- Seats the tapered stud of a ball joint in an ear of a buggy's wheel carrier or steering arm.
- Ears are 20 mm thick, of 7075 aluminium or S355 steel. Each has a 25 mm reamed hole, countersunk at 45° per side to 29 mm on the ball's side. The steering arm is turned over for the buggy's other side, so its holes have the same countersink on the nut's side too.
- Stud: 22 mm at its thick end, taper 1:8, then thread M16 x 1.5. Its nut has a 34.5 mm flange and sits on the far side.
- The ball's centre is 36 mm from the ear. It pushes sideways with up to 10.4 kN and pulls along the stud with up to 13.9 kN.
- Studs are taken out and refitted in service.
- 36 a year.

A steel taper wedged straight into aluminium would wear the ear at each refit. The side load makes it worse: 10.4 kN at 36 mm is 374 N m on a seat only 20 mm long. A bush of 42CrMo4 takes the taper and spreads the load over the 25 mm hole. The same bush serves the steel ears.

It is pressed in with 0.04 mm of interference. A conical head fills the countersink, so the nut's pull cannot draw it through. The head stands 0.5 mm proud and the other end stops 0.5 mm short of the ear's far face. The nut therefore clamps the ear itself and not the bush.

The wall is thinnest behind the head, about 1.7 mm. The outside is turned first; then the bush is held by that seat while the taper is bored, which keeps the two concentric.

CAD program (build123d, mm):

```python
"""Taper bush. A steel seat for a stud's taper; the nut wedges the stud into it, draws its head into the countersink and clamps the ear."""

import math
from build123d import *

EAR_T = 20
PRESS = 0.04  # interference on the diameter, of the bush in its ear and of the stud in the bush
TAPER_D = 22
TAPER = 1 / 8
TAPER_BUSH_D, TAPER_HEAD, TAPER_PROUD = 25, 29, 0.5


def rounded_path(points, radii, closed):
    """Lines through the points, with a tangent arc at each corner that has a radius."""
    corners = []
    for k, (p, r) in enumerate(zip(points, radii)):
        if not r:
            corners.append((p, None, p))
            continue
        a, b = (points[k - 1] - p).normalized(), (points[(k + 1) % len(points)] - p).normalized()
        half = math.radians(a.get_angle(b)) / 2
        corners.append((p + a * (r / math.tan(half)), p + (a + b).normalized() * (r / math.sin(half) - r), p + b * (r / math.tan(half))))
    edges = []
    for k, (start, middle, end) in enumerate(corners):
        if middle is not None:
            edges.append(Edge.make_three_point_arc(start, middle, end))
        onward = corners[(k + 1) % len(corners)][0]
        if (closed or k + 1 < len(corners)) and (onward - end).length > 1e-6:
            edges.append(Edge.make_line(end, onward))
    return Wire(edges)


def outline(corners):
    """A sketch through corners (u, v) or (u, v, radius)."""
    return Face(rounded_path([Vector(*c[:2]) for c in corners], [c[2] if len(c) > 2 else 0 for c in corners], True))


def turned(profile, on=Plane.XY, mode=Mode.ADD):
    """Revolves a half section of corners (r, z) about the plane's normal."""
    revolve(on * (Plane.XZ * outline(profile)), Axis(on.origin, on.z_dir), mode=mode)


TAPER_BUSH_R, TAPER_BUSH_END = (TAPER_BUSH_D + PRESS) / 2, EAR_T - TAPER_PROUD
TAPER_BUSH_SECTION = ([(TAPER_HEAD / 2, -TAPER_PROUD), (TAPER_HEAD / 2, 0), (TAPER_BUSH_R, TAPER_HEAD / 2 - TAPER_BUSH_R), (TAPER_BUSH_R, TAPER_BUSH_END - 1), (TAPER_BUSH_R - 0.5, TAPER_BUSH_END)],
                      [((TAPER_D - PRESS) / 2, -TAPER_PROUD), ((TAPER_D - PRESS - TAPER * EAR_T) / 2, TAPER_BUSH_END)])


def closed(section):
    return section[0] + section[1][::-1]


profile = closed(TAPER_BUSH_SECTION)

with BuildPart() as part:
    turned(profile)

result = part.part
```
